Needed: 200,000 shafts a year that carry a handle's 90° turn through a hosed-down cabinet door (IP65) into a switch. Distances count from the door's outer face.

In front:
- **Mounting plate**, entered from behind: recess 29.6 mm wide to 1.6 mm, seal bore 25.8 mm from 2.6 to 3.9 mm with a lead-in behind it, bearing 23.44 mm to 6 mm. The O-ring is 23 x 1.5 mm, to be squeezed 10 to 30%. The shaft must not pull out forward.
- **Front plate**, from 6 to 8 mm: the shaft passes through a quadrant of 12.1 mm radius, whose straight sides lie 4.3 mm beyond the axis, and makes its 90° turn in it.
- **Handle:** a slot from -4 to 22 mm off the axis, 7.8 mm wide at 8.3 mm, narrowing to 7.4 mm at 29 mm, where a pad rests. A 2.2 mm screw, 8.8 mm off the axis, enters by 7.7 mm.

Behind:
- **Rotor:** an 11.4 mm socket, 11.9 mm long and just ahead of the index wheel, that gives two flats, 7 mm apart, 22° of play. At off they face along the grip. A shaft at off must not enter a rotor at on.
- **Index wheel:** a 6.6 mm square socket, 7.1 mm deep. It starts at 12.3 to 15.3 mm, depending on the door.

A welded contact loads the shaft with an estimated 5.4 N m.

From front to back the shaft is a blade for the handle, a sealed journal, a stem with two flats and a square. One injection moulding in PA6-GF30 forms them all. It parts at the flange, so the journal has no seam under the O-ring.

- **Seal:** the 23.3 mm journal leaves the 1.5 mm cord 1.25 mm, a squeeze of 17% when centred. The bearing lets it shift by 0.07 mm, which keeps 12 to 21% all round. A 23.2 mm journal could shift by 0.12 mm and leave the cord 1.42 mm on one side: 5%, short of the 10% needed. A shoulder behind keeps the ring off the lead-in. All cores are blind, so no water passes.
- **Assembly:** the 7.6 mm wide blade stays within 11.4 mm of the axis, so the O-ring and bearing pass over it. The 29 mm flange then stops behind the plate.
- **Stem:** at 5.4 N m, a section of roughly 7 x 10 mm sees 5400 / (0.23 x 10 x 7²) = 48 MPa of shear, to be tested. Crossed ribs brace its root.
- **Square:** it runs from 12 to 19 mm behind the door's face. It still engages by over 3 mm with the thickest door, and its shoulder clears the wheel by 0.3 mm with the thinnest.

The part in CadQuery (millimetres):

```python
"""Shaft."""

import cadquery as cq

DRAFT, ROOT = 0.5, 0.6  # least draft of the mouldings, and the radius in their inside corners
SCREW_X = 8.8
JOURNAL_R, JOURNAL_H, FLANGE_R, FLANGE_BACK, FLANGE_H = 11.65, 5.9, 14.5, 0.3, 1.5  # a slimmer journal could shift in its bearing and ease the O-ring on one side
GLAND_R = 12.9
GLAND_FROM = 2
GLAND_H = 3.9
BLADE_W, BLADE_H, BLADE_CORE_X, BLADE_CORE_H, PILOT_L = 7.6, 29, 7.7, 18, 9
STEM_D, STEM_FLATS, STEM_END, SQUARE, SQUARE_END = 11, 7, 12, 6.5, 19


def level(z):
    return cq.Workplane("XY", origin=(0, 0, z))


# flange, a shoulder that keeps the greased seal off the lead-in, and journal, cored from behind
shaft = (
    cq.Workplane("XZ")
    .polyline([
        (0, GLAND_H), (JOURNAL_R - 2, GLAND_H), (JOURNAL_R - 1.9, FLANGE_BACK), (FLANGE_R, FLANGE_BACK), (FLANGE_R, FLANGE_H),
        (GLAND_R - 0.2, FLANGE_H), (GLAND_R - 0.2, GLAND_FROM), (JOURNAL_R, GLAND_FROM), (JOURNAL_R, JOURNAL_H - 0.8),
        (JOURNAL_R - 0.3, JOURNAL_H), (0, JOURNAL_H),
    ])
    .close()
    .revolve(360, (0, 0, 0), (0, 1, 0))
)

blade = (
    cq.Sketch()
    .push([((JOURNAL_R - 0.4 - BLADE_W / 2) / 2, 0)])
    .rect(JOURNAL_R - 0.4 + BLADE_W / 2, BLADE_W)
    .reset()
    .vertices("<X")
    .fillet(BLADE_W / 2 - 0.3)
    .reset()
    .vertices(">X")
    .fillet(2.5)
    .reset()
)
shaft = shaft.union(level(JOURNAL_H).placeSketch(blade).extrude(BLADE_H - JOURNAL_H, taper=DRAFT))

# two flats key the stem: at off it enters no rotor that stands at on
stem = cq.Sketch().circle(STEM_D / 2 + 0.1).rect(STEM_FLATS + 0.2, 2 * STEM_D, mode="i")
shaft = shaft.union(level(GLAND_H).placeSketch(stem).extrude(-(GLAND_H + STEM_END), taper=DRAFT))

# square for the index wheel
square = cq.Sketch().rect(SQUARE, SQUARE).vertices().fillet(1).reset()
shaft = shaft.union(level(-STEM_END).placeSketch(square).extrude(-(SQUARE_END - STEM_END), taper=DRAFT))

shaft = shaft.faces("<Z").edges().chamfer(0.5)
shaft = shaft.edges(
    cq.selectors.BoxSelector((-FLANGE_R, -FLANGE_R, GLAND_H - 0.01), (FLANGE_R, FLANGE_R, GLAND_H + 0.01))
).fillet(ROOT)

# ribs brace the stem's root
rib = level(FLANGE_BACK + 1).box(2 * JOURNAL_R - 2, 2, GLAND_H - FLANGE_BACK - 0.5, centered=(True, True, False))
for angle in (45, 135):
    shaft = shaft.union(rib.rotate((0, 0, 0), (0, 0, 1), angle))

# all cores are blind, so that no water passes
shaft = (
    shaft
    .cut(level(BLADE_H).center(1.5, 0).slot2D(7, 4).extrude(-(BLADE_H - JOURNAL_H), taper=DRAFT))
    .cut(cq.Solid.makeCone(1.8, 1.55, SQUARE_END + GLAND_H, pnt=cq.Vector(0, 0, -SQUARE_END)))
    .cut(cq.Solid.makeCone(1.6, 1.4, BLADE_CORE_H - GLAND_H, pnt=cq.Vector(BLADE_CORE_X, 0, GLAND_H)))
    .cut(cq.Solid.makeCone(0.8, 0.9, PILOT_L, pnt=cq.Vector(SCREW_X, 0, BLADE_H - PILOT_L)))
)

result = shaft
```
